Users peel the wiping pad off a window robot and wash it; this layer is the pad's back, by which it holds on to the robot. About the pad's centre, the robot's plate carries hook tapes 13 mm wide: two of 172 mm length along x at y = ±74.5, and two of 134 mm along y at x = ±87, and a guide lip of 160.2 x 135.2 mm stands up inside them. The wiping cloth is sewn on round the outer edge, a 194 mm square whose corners are notched from 84.5 mm outward to clear rollers; wet drag is about 11 N, and one is needed for each of 50,000 robots a year.

Hook tape asks for loops, so the backing is a loop cloth, 0.5 mm thick and soft enough to wash with the pad. It is flat and has no features in its thickness: die cutting gives outline and opening in one stroke.

The outer edge follows the wiping cloth, with rounded corners at the notches for the sewing to run round. The opening is 161 x 136 mm, which leaves 0.4 mm a side to the lip. The user can lay the pad on by feel, and it can't creep inward.

The tapes' inner edges lie right at the opening, so their whole 80 cm² is covered. Spread over that, 11 N is only 1.4 kPa of shear.

CAD program (CadQuery, mm):

```python
"""Pad backing."""

import cadquery as cq

OPENING_W, OPENING_L, OPENING_R = 157, 132, 7.6
GUIDE_LIP = 1.5
PAD_PLAY = 0.5
PAD = 194
PAD_NOTCH = 84.5
BACKING_T = 0.5


def oblong(w, l, r, height):
    """An upright oblong (width, length, corner radius) on the XY plane."""
    return cq.Workplane("XY").rect(w, l).extrude(height).edges("|Z").fillet(r)


def cross(half, notch, r_out, r_in, height):
    """A square with its four corners notched out."""
    return (
        oblong(2 * half, 2 * notch, r_out, height)
        .union(oblong(2 * notch, 2 * half, r_out, height))
        .edges("|Z")
        .filter(lambda e: all(abs(abs(c) - notch) < 0.01 for c in (e.Center().x, e.Center().y)))
        .fillet(r_in)
    )


def opening_sizes(more=0):
    """The pad's opening, round the plate's lip."""
    more += GUIDE_LIP + PAD_PLAY
    return OPENING_W + 2 * more, OPENING_L + 2 * more, OPENING_R + more


backing = cross(PAD / 2, PAD_NOTCH, 7, 5, BACKING_T).cut(oblong(*opening_sizes(), BACKING_T))

result = backing
```
